- Job: hold four small steering actuators round the mouth of a rocket nozzle, so that their vanes reach into the exhaust.
- Datum: the nozzle's axis. The nozzle is 78 mm across at its mouth, gets hot, and must pass through with at least 5 mm to spare all round.
- Above: four posts, 12 mm across, with M5 threads in their ends, at radius 85 mm and at 45°, 135°, 225° and 315°.
- Below: four actuators at 0°, 90°, 180° and 270°, each 40 mm long radially and 28 mm wide, centred on radius 76 mm. Each has two M4 threads, 9 mm deep, at radii 64 and 88 mm.
- Load: each actuator with its vane weighs 0.2 kg and sees 7 g at launch.
- Vacuum. Three a year.

All the neighbours' seats lie in two parallel planes, so a flat ring does the job. It is laser-cut from 6 mm 6061-T6 plate, with no bends and no tooling.

The bore is 92 mm, which leaves 7 mm round the nozzle's mouth. The outside is 200 mm, so the plate covers the actuators, which end at radius 96, and leaves almost 10 mm outside their outer screw holes.

The threads are all in the neighbours, so the ring has only clearance holes: four of 5.5 mm and eight of 4.5 mm. Their play lets the vanes be centred on the nozzle before tightening.

Strength doesn't set the thickness. An actuator pulls with 0.2 x 69 = 14 N midway between posts 120 mm apart, which bends the ring at about 2 MPa. The 6 mm keep it stiff, and an M4 x 12 screw still gets 6 mm of thread.

The model, in CadQuery:

```python
"""Vane ring."""

import cadquery as cq

VANE_POSTS = 85
VANE_DRIVE_AT = 76
CLEARANCE = {3: 3.4, 4: 4.5, 5: 5.5, 6: 6.6, 8: 9}

VANE_DRIVE_FEET = [(-12, 0), (12, 0)]

result = cq.Workplane("XY").circle(200 / 2).circle(92 / 2).extrude(6)
result = (
    result.faces(">Z")
    .workplane(origin=(0, 0, 6))
    .polarArray(VANE_POSTS, 45, 360, 4)
    .hole(CLEARANCE[5])
)
for x, y in VANE_DRIVE_FEET:
    result = (
        result.faces(">Z")
        .workplane(origin=(0, 0, 6))
        .polarArray(VANE_DRIVE_AT + x, 0, 360, 4)
        .hole(CLEARANCE[4])
    )
```
